- Carries the turning of a robot's forearm axis from a gear at the elbow to a reducer at the forearm's far end.
- All positions count forward from the rear face of the rear bearing.
- Ball bearings 45 × 75 × 16 sit at 0 to 16 and 590 to 606 mm. A loose support ring, 45.1 bore, 55 outside and 3 long, lies against the inner face of each.
- The driving gear has a 44.97 mm keyed bore from −22 to 0. The reducer's input gear has the same bore from 606 to 631 mm.
- Another shaft, 31 mm thick, turns inside this one over its whole length. The housing round it is nowhere narrower than 66 mm.
- Peak torque 36 N m at about 2,000 rpm, in grease.
- The shop's lathe takes half a metre at most.
- 400 a year.

At 651 mm this won't go in the lathe, so I avoid turning it. It is a 42CrMo4 tube, 46 mm outside and 34 inside, cut to length, chamfered, slotted, and ground only at its ends. The inner shaft has 1.5 mm of air all round.

Both ends are ground to 45.012 mm, which is a light press for the bearings and a shrink fit for the gears. That leaves a shoulder only 0.5 mm high, too low for a bearing, so it stops the support rings and they carry the bearings.

Each gear has a 5 mm key in a slot 3 mm deep. Under the slot 2.5 mm of wall remains. Counting only that 39/34 ring, 36 N m gives 7 MPa. Over the 590 mm between bearings the tube would whirl near 20,000 rpm, ten times its speed, so it needs no support between them.

The model, in OpenSCAD:

```openscad
// Roll shaft. Z runs forward along it, and the rear face of the rear bearing lies at z = 250.

$fn = 192;

JOURNAL = 0.012;  // k5 to m5 under a bearing

// DIN 6885 A 5 x 5 x 16
KEY_W = 5;
KEY_L = 16;
KEY_SUNK = 3;

bar = 46;
inside = 34;  // bore
seat = 45;
start = 229;
end = 880;
rear = 40;  // length of the rear seat
front = 43;  // length of the front seat
keys = [240, 869];

SHAFT_LEAD = 1;  // the chamfer on each end

// The hollow shaft, turned from its half section.
module turned() {
    bore_r = inside / 2;
    seat_r = (seat + JOURNAL) / 2;
    bar_r = bar / 2;

    rotate_extrude()
        polygon([
            [bore_r, start],
            [seat_r - SHAFT_LEAD, start],
            [seat_r, start + SHAFT_LEAD],
            [seat_r, start + rear],
            [bar_r, start + rear],
            [bar_r, end - front],
            [seat_r, end - front],
            [seat_r, end - SHAFT_LEAD],
            [seat_r - SHAFT_LEAD, end],
            [bore_r, end]
        ]);
}

// A slot for a parallel key along Z, on the +X side, from its floor outwards.
module key_slot(d, z) {
    translate([d / 2 - KEY_SUNK, 0, z])
        rotate([0, 90, 0])
            linear_extrude(KEY_SUNK + 1)
                hull()
                    for (side = [-1, 1])
                        translate([side * (KEY_L - KEY_W) / 2, 0])
                            circle(d = KEY_W);
}

difference() {
    turned();
    for (z = keys)
        key_slot(seat, z);
}
```
